Two neighbouring busbars in a clamp frame must be held apart, insulated, by a piece that fills the 100 mm between two slot blocks. Annual need: 60,000.

Datum: the face that closes a bar's slot, centred between the studs. A bar 100 mm wide can press on this face with 3.3 kN in a fault. The opposite face, 100 mm away, butts on the ribbed back of the next slot block.

Both neighbours are 184 x 35 mm, with a trough 3.5 mm deep between 2 mm lips along each 35 mm side; carry the outline through. Studs run 71 mm either side of centre, 9 mm over their sleeves, and squeeze the stack with 3.75 kN each.

Bars reach 105 °C. The material must be V-0 and the piece light. It also needs a flat place for an 85 x 65 mm rating label, seen from the broad side.

Compression between two faces needs little material, so the piece is a frame with a 3 mm web at mid-thickness. The web between the two lengthwise ribs is 112 mm wide; alone it would carry the fault at 3,300 / 336 = 10 MPa. It also offers the label a beaded panel, 96 x 75 mm inside.

The wall behind the bar must spread the push to web and ribs. It is 8.5 mm thick, cored by five 4 mm wide cells into a box with 2.25 mm skins. The far wall is 2.5 mm.

Tunnels of 15.5 mm carry the studs. Their bores narrow from both ends to 9.5 mm in the middle, because long core pins need draft and meet halfway.

It is injection moulded in PBT-GF30 V0. The mould halves form the pockets above and below the web; two slides form the end faces, bores and troughs.

CAD program (CadQuery, mm):

```python
"""Phase spacer."""

from math import radians, tan
import cadquery as cq

PHASE_PITCH = 120
WIDTH, THICK = 184, 35
BLOCK = 20
SPACER = PHASE_PITCH - BLOCK
TROUGH, LIP, LIP_DRAFT = 3.5, 2, 5
WAIST = WIDTH - 2 * TROUGH
WALL = 2.5
DRAFT, SLIDE_DRAFT, ROOT_RADIUS = 0.75, 0.5, 0.7
CELLS, SLOT_ROWS, CELL_RIB, CELL_CORNER = 5, 2, 1.5, 1.2  # ribbed coring behind the slot walls
BAR_WIDTH = 100
SLOT_LENGTH = BAR_WIDTH + 4
CELL_PITCH = (SLOT_LENGTH + CELL_RIB) / CELLS
BAR_WALL = 8.5
WEB, RIB = 3, 2
WIDE_POCKET, POCKET_CORNER = 112, 1
TUNNEL = 15.5
PANEL, BEAD, BEAD_RISE = (77, 98), 1, 0.5
CELL_WIDTH = 4  # the thick wall is cored from below
STUD_PITCH = 142
SLEEVE = 9
BORE, LEAD_IN = SLEEVE + 0.5, 0.5  # passes the sleeved stud


def troughs():
    """The room between the two lips along each edge of the stack."""
    middle = THICK / 2 - LIP
    flare = TROUGH * tan(radians(LIP_DRAFT))
    inner, outer = WAIST / 2, WIDTH / 2 + TROUGH
    return (
        cq.Workplane("YZ")
        .polyline([
            (inner, -middle + flare),
            (outer, -middle - flare),
            (outer, middle + flare),
            (inner, middle - flare),
        ])
        .close()
        .extrude(SPACER / 2, taper=SLIDE_DRAFT)
        .mirror("XZ", union=True)
    )


def pockets(plane, mouths, depth):
    """Drafted hollows with rounded floors, `depth` behind their mouths."""
    inward = cq.selectors.DirectionMinMaxSelector(plane.plane.zDir)
    return (
        plane.placeSketch(mouths)
        .extrude(depth, taper=DRAFT)
        .faces(inward)
        .edges()
        .fillet(ROOT_RADIUS)
    )


def cells(rows=SLOT_ROWS, wall=WALL, boss=TUNNEL):
    """Mouths of the cells round the studs; the long ribs run on into the bosses."""
    row = (THICK - 2 * wall + CELL_RIB) / rows
    width = (WAIST - 2 * wall - SLOT_LENGTH) / 2 - RIB
    return (
        cq.Sketch()
        .rarray(SLOT_LENGTH + 2 * RIB + width, row, 2, rows)
        .rect(width, row - CELL_RIB)
        .reset()
        .rarray(STUD_PITCH, 1, 2, 1)
        .rect(CELL_RIB, THICK, mode="s")
        .circle(boss / 2, mode="s")
        .reset()
        .vertices()
        .fillet(CELL_CORNER)
        .reset()
    )


def bore():
    """A stud bore along the x axis: a lead-in at each end, then narrowing to BORE at mid-length."""
    slope = tan(radians(DRAFT))
    mouth = BORE / 2 + SPACER / 2 * slope
    lead_end = LEAD_IN / (1 - slope)
    return (
        cq.Workplane("XY")
        .polyline([
            (0, 0),
            (0, mouth + LEAD_IN),
            (lead_end, mouth + LEAD_IN - lead_end),
            (SPACER / 2, BORE / 2),
            (SPACER / 2, 0),
        ])
        .close()
        .revolve(360, (0, 0, 0), (1, 0, 0))
        .mirror("YZ", (SPACER / 2, 0, 0), union=True)
    )


length = SPACER - BAR_WALL - WALL
middle = BAR_WALL + length / 2
narrow = (WAIST - WIDE_POCKET) / 2 - WALL - RIB
mouths = (
    cq.Sketch()
    .rect(length, WIDE_POCKET)
    .rarray(1, WIDE_POCKET + 2 * RIB + narrow, 1, 2)
    .rect(length, narrow)
    .reset()
    .vertices()
    .fillet(POCKET_CORNER)
    .reset()
)
behind_bar = (
    cq.Sketch()
    .rarray(1, CELL_PITCH, 1, CELLS)
    .rect(CELL_WIDTH, CELL_PITCH - CELL_RIB)
    .reset()
    .vertices()
    .fillet(CELL_CORNER)
    .reset()
)
to_web = pockets(cq.Workplane("XY", origin=(middle, 0, -THICK / 2)), mouths, (THICK - WEB) / 2)
half_troughs = troughs()

spacer = (
    cq.Workplane("XY")
    .box(SPACER, WIDTH, THICK, centered=(False, True, True))
    .cut(half_troughs)
    .cut(half_troughs.mirror("YZ", (SPACER / 2, 0, 0)))
    .cut(to_web)  # the underside has the top's three pockets
    .cut(to_web.mirror("XY"))
)

# stud tunnels
tunnels = cq.Workplane("YZ").rarray(STUD_PITCH, 1, 2, 1).circle(TUNNEL / 2).extrude(SPACER)

# bead round the label panel
bead = (
    cq.Workplane("XY", origin=(middle, 0, WEB / 2))
    .rect(*PANEL)
    .rect(*(side - 2 * BEAD for side in PANEL))
    .extrude(BEAD_RISE)
)

spacer = (
    spacer.union(tunnels)
    .union(bead)
    .cut(pockets(cq.Workplane("XY", origin=(BAR_WALL / 2, 0, -THICK / 2)), behind_bar, THICK - WEB))
    .cut(pockets(cq.Workplane("YZ"), cells(), BAR_WALL - WALL))
    .cut(bore().translate((0, STUD_PITCH / 2, 0)))
    .cut(bore().translate((0, -STUD_PITCH / 2, 0)))
)

result = spacer
```
